Behind each of the two plates of a waffle stick maker, a 250 °C heater faces a plastic housing, and live terminals lie beside it. This part stops the radiation, closes off the terminals and must itself be earthed; one design serves both plates, 200,000 a year. From the centre of the cooking face, the plate offers two bare M4 bosses at (±68, 0), 30.6 mm behind the face; the heater ends at 25.5 mm and the housing begins at 32 mm, or at 38 mm behind the bosses, where the screw heads need room. Housing walls leave x = ±118 and y = -68 to 92. Through this space pass 9.6 mm posts at (-45, 75.5) and (55, 75.5) with 2 mm ribs running back from them, 2 mm ribs at x = ±60.5 and ±80 behind y = 85 (in the upper housing only), a 17 x 8.5 mm wire collar at (0, 36.8), and two 6 mm lamps at (±11, 22.8). During assembly, the lower plate and its shield slide 5.7 mm forward past the posts; the upper housing goes straight on.

A thin metal sheet blocks radiation and conducts to earth, so I use 0.4 mm aluminium 3003-H14, stamped in a progressive die. Screwed to the bare bosses, it is earthed through its plate without a lead. I leave the whole sheet unpainted: at the same temperature, a black sheet radiates about nine times as much to the housing as bare aluminium (emissivity about 0.9 against 0.1). This also keeps paint out of the earth contacts.

The sheet is 232 mm wide and runs from y = -63 to 86. With the 5.7 mm slide its rear edge reaches 91.7, just inside the housing. Its rear corners are rounded to 21 mm.

The slide also shapes the holes for the posts. They are oblong, 10.6 mm wide and 5.7 mm longer than that, and 3.2 mm slots run from them to the back edge for the ribs. Small notches clear the other four ribs.

One window, 36 x 28 mm, takes the wire collar on the lower plate and the lamps on the upper one, so a single stamping serves both.

A sheet this thin and wide would be floppy at its front edge. I bend up a lip there, 9.2 mm high overall, which also screens what lies in front.

The model, in CadQuery:

```python
"""Heat shield, of bare aluminium: paint would radiate more heat to the housing. It is screwed to the bare back of its plate, which earths it, and it closes off the live terminals. The centre of the cooking face is the origin, and behind it is -Z."""

import math

import cadquery as cq

EARS = [(-45, 75.5), (55, 75.5)]
HINGE_RIBS = (-80, -60.5, 60.5, 80)
HINGE_RIB_Y = 85
SPACER_D = 9.6
SLIDE = 5.7
SHIELD_T, SHIELD_Z, SHIELD_W, SHIELD_Y, SHIELD_R, SHIELD_LIP, SHIELD_SLOT = 0.4, -31, 232, (-63, 86), 21, 8, 3.2
SHIELD_SCREWS, SHIELD_HOLE, WINDOW = [(-68, 0), (68, 0)], 4.5, (0, 30, 36, 28, 6)  # window: x, y, width, length, corner


def shield_holes():
    """Slots that clear the posts and ribs at the back."""
    return (
        cq.Workplane("XY", origin=(0, 0, SHIELD_Z))
        .pushPoints(EARS + [(x, HINGE_RIB_Y - 1.5) for x in HINGE_RIBS])
        .rect(SHIELD_SLOT, 20, centered=(True, False))
        .extrude(SHIELD_T)
        .pushPoints([(x, y - SLIDE / 2) for x, y in EARS])
        .slot2D(SLIDE + SPACER_D + 1, SPACER_D + 1, 90)
        .extrude(SHIELD_T)
    )


(front, rear), t = SHIELD_Y, SHIELD_T
x, y, width, length, corner = WINDOW
window = (
    cq.Workplane("XY", origin=(x, y, SHIELD_Z))
    .rect(width, length)
    .extrude(t)
    .edges("|Z")
    .fillet(corner)
)
plate = (
    cq.Workplane("XY", origin=(0, 0, SHIELD_Z))
    .center(0, front)
    .rect(SHIELD_W, rear - front, centered=(True, False))
    .extrude(t)
    .edges("|Z and >Y")
    .fillet(SHIELD_R)
    .cut(shield_holes())
    .cut(window)
    .center(0, -front)
    .pushPoints(SHIELD_SCREWS)
    .circle(SHIELD_HOLE / 2)
    .cutBlind(t)
)

# the lip that stiffens it and screens what lies in front
bend_z = SHIELD_Z + 3 * t
c = math.sqrt(0.5)
lip = (
    cq.Workplane("YZ")
    .moveTo(front, SHIELD_Z)
    .threePointArc((front - 3 * t * c, bend_z - 3 * t * c), (front - 3 * t, bend_z))
    .lineTo(front - 3 * t, bend_z + SHIELD_LIP)
    .lineTo(front - 2 * t, bend_z + SHIELD_LIP)
    .lineTo(front - 2 * t, bend_z)
    .threePointArc((front - 2 * t * c, bend_z - 2 * t * c), (front, SHIELD_Z + t))
    .close()
    .extrude(SHIELD_W / 2, both=True)
)

result = plate.union(lip)
```
